- Part of a welded aluminium leg bracket on a field robot. It stiffens the bracket's top plate between the post and a sloping strut.
- Datum: the post's axis, x = 0, and the plate's underside, z = 0.
- The post's front face is at x = −30.
- The plate above is 8 mm thick and 76 mm wide here.
- The strut is a channel, open toward the post and 50 mm wide inside. Its back wall's inner face is at x = −194 under the plate and x = −185 at z = −25.
- Load: the wheel's peak push of 349 N, 1152 mm below the plate, becomes 1.6 kN up or down at the bolts at x = −175. Count on no help from the strut.
- Painted after welding; wet and muddy.
- Two per robot, 24 a year.

By itself the 8 mm plate would have to bear 1.6 kN × 145 mm = 233 N m at the post. Its section modulus is 76 × 8² / 6 = 811 mm³, so that is 287 MPa, too much for welded aluminium sheet. It needs depth, not more thickness.

A piece of 50 × 25 × 2 tube welded underneath brings the joint section to about 3600 mm³ and the stress to 65 MPa. That is about what welded 6063 can bear, and the strut's share comes on top as reserve.

The 50 mm width fills the space between the strut's flanges without play, so they are sprung apart a little where the tube is over size. It leaves 13 mm of plate on each side for the weld. The bar is sawn square to 147 mm. It butts against the post and ends 8 mm or more short of the strut's sloping back, so no bevel is needed and air can escape while it is welded.

The model, in OpenSCAD:

```openscad
// Front top bar.
//
// The origin is the middle of its end at the post: x = -30, z = -12.5 from the brief's datum. The bar runs toward -x.

$fn = 96;

post = 60;
front_strut_top = -197;
bar_w = 50;
bar_wall = 2;
bar_short = 10;
front_bar_h = 25;

bar_length = -front_strut_top - post / 2 - 2 * bar_short;
eps = 0.01;

module box_section(w, h, wall) {
    difference() {
        square([w, h], center = true);
        square([w - 2 * wall, h - 2 * wall], center = true);
    }
}

translate([-bar_length, 0, 0])
    rotate([90, 0, 90])
        linear_extrude(height = bar_length)
            box_section(bar_w, front_bar_h, bar_wall);
```
